- Connects a small spirit boiler to the vapour tube above, and is the joint that the user opens to fill the boiler.
- Datum: top face of the boiler's bush, 13 mm across, on the vertical axis.
- Bush: M8 × 1 internal thread down to 11 mm below the datum. A recess in its top, 0.8 mm deep, holds a graphite washer of 8 × 11 × 1 mm.
- Tube: 6.5 mm outside, 4.1 mm inside, coming straight down. Its end is 2.7 mm above the datum.
- Half filled, the boiler's liquid stands 33.4 mm below the datum. Vapour must be taken at least 20 mm above it.
- Loads: 1 N m by hand; 2 N of boiler hanging; 4 bar test.
- Temperature: up to 300 °C if the boiler runs dry.
- Quantity: 300 a year.

The joint must seal hot and be tightened by hand, so the collar has a flat face that squeezes the washer. One newton metre on an M8 thread gives about 1/(0.2 × 0.008) = 625 N, or 14 MPa on the washer's 45 mm². The washer stands 0.2 mm out of its recess, so the collar bears on it and not on the bush.

It is turned from brass C360 bar, 13 mm across to match the bush and 8 mm high, and narrows to 10.5 mm at the top. The tube sits in a 6.6 mm socket, 5.5 mm deep, with room for silver solder.

The threaded end is 11 mm long with a 4 mm bore. Its mouth is about 22.6 mm above the liquid. A 2 mm relief under the face lets the collar screw right down. There the wall is 1.35 mm, and tightening stresses it to 625/22.7 = 28 MPa.

The model, in FreeCAD:

```python
"""Collar. z = 0 is the flat face that bears on the washer, 0.2 mm above the datum."""

import FreeCAD as App
import Part
from FreeCAD import Vector

SOLDER_GAP = 0.1  # on a diameter
BREAK = 0.3  # edge break
FILLER_D, FILLER_PITCH, FILLER_L = 8, 1, 11  # M8 x 1
COLLAR_D, COLLAR_H, COLLAR_TOP_D, COLLAR_SLOPE_H = 13, 8, 10.5, 2.2
COLLAR_BORE, COLLAR_SOCKET_L = 4, 5.5
TUBE_D = 6.5
RELIEF = 2


def root_d(d, pitch):
    """Diameter of a thread's relief."""
    return round(d - 1.3 * pitch, 1)


root_r = root_d(FILLER_D, FILLER_PITCH) / 2
lead_in = FILLER_D / 2 - root_r

# Half section: threaded end below z = 0, collar above
profile = [
    (0, -FILLER_L),
    (FILLER_D / 2 - lead_in, -FILLER_L),
    (FILLER_D / 2, -FILLER_L + lead_in),
    (FILLER_D / 2, -RELIEF * FILLER_PITCH),
    (root_r, -RELIEF * FILLER_PITCH),
    (root_r, 0),
    (COLLAR_D / 2 - BREAK, 0),
    (COLLAR_D / 2, BREAK),
    (COLLAR_D / 2, COLLAR_H - COLLAR_SLOPE_H),
    (COLLAR_TOP_D / 2, COLLAR_H),
    (0, COLLAR_H),
]

points = [Vector(r, 0, z) for r, z in profile]
section = Part.Face(Part.makePolygon(points + points[:1]))
collar = section.revolve(Vector(0, 0, 0), Vector(0, 0, 1), 360)

bore = Part.makeCylinder(COLLAR_BORE / 2, FILLER_L + COLLAR_H, Vector(0, 0, -FILLER_L))
socket = Part.makeCylinder(
    (TUBE_D + SOLDER_GAP) / 2, COLLAR_SOCKET_L, Vector(0, 0, COLLAR_H - COLLAR_SOCKET_L)
)
collar = collar.cut(bore).cut(socket)

result = collar
Part.show(result)
```
